A belt guard made of 3 mm sheet needs five places where an M8 screw can be tightened and undone many times, and this one part serves them all. At three of them the guard's back meets another sheet at a right angle, with the screw's axis 18 mm from that sheet's inner face and an M8 x 12 screw coming through the back; at the other two, an M8 x 16 screw comes through a hatch cover and the sheet under it, 20 mm from the edge of the hatch. The guard shakes with the machine and stands in dust, and 200 pieces are needed a year.

An M8 thread cut in 3 mm sheet has only 3 / 1.25 = 2.4 turns, too few for a screw that is undone often. A welded tab of 8 mm S235 gives 6.4 turns. Both screws, with 9 and 10 mm left beyond the sheets, fill the whole thread.

The tab is 26 mm wide and 31 mm long, laser-cut and tapped. Its hole is 18 mm from the straight foot. Welded on by that foot, it stands up from the floor, rear or top sheet and puts its thread behind the guard's back.

Under the hatch cover the same piece is welded flat against the sheet. Turned so that its width points to the hatch, it reaches 13 mm from the screw and stays 7 mm clear of the opening. One shape therefore does both jobs.

CAD program (build123d, mm):

```python
"""Guard tab."""

from build123d import *

def mirrored(half):
    return [*half, *[(-p[0], *p[1:]) for p in reversed(half)]]


GUARD_TAB_W = 26
GUARD_TAB_REACH = 18
GUARD_TAB_T = 8
LOW = (Align.CENTER, Align.CENTER, Align.MIN)
UP = (0, 0, 1)
CUT = Mode.SUBTRACT


def outline(corners):
    if sum(a[0] * b[1] - a[1] * b[0] for a, b in zip(corners, [*corners[1:], corners[0]])) < 0:
        corners = corners[::-1]
    with BuildSketch() as sketch:
        Polygon(*[c[:2] for c in corners], align=None)
        for corner in corners:
            if len(corner) > 2:
                fillet(sketch.vertices().sort_by_distance((*corner[:2], 0))[0], corner[2])
    return sketch.sketch


def aim(point, way):
    return Plane(origin=point, z_dir=way).location


def level(points, z):
    return [(p[0], p[1], z) for p in points]


def drill(points, way, diameter, depth):
    with Locations(*[aim(p, way) for p in points]):
        Cylinder(diameter / 2, depth, align=LOW, mode=CUT)


def pierce(points, diameter, thick):
    drill(level(points, 0), UP, diameter, thick)


def plate(corners, thick, holes=()):
    """A flat plate on z = 0; holes are (diameter, places)."""
    with BuildPart() as flat:
        extrude(outline(corners), thick)
        for diameter, places in holes:
            pierce(places, diameter, thick)
    return flat.part


r = GUARD_TAB_W / 2

result = plate(mirrored([(r, -GUARD_TAB_REACH), (r, r, r - 1)]), GUARD_TAB_T, [(8, [(0, 0)])])
```
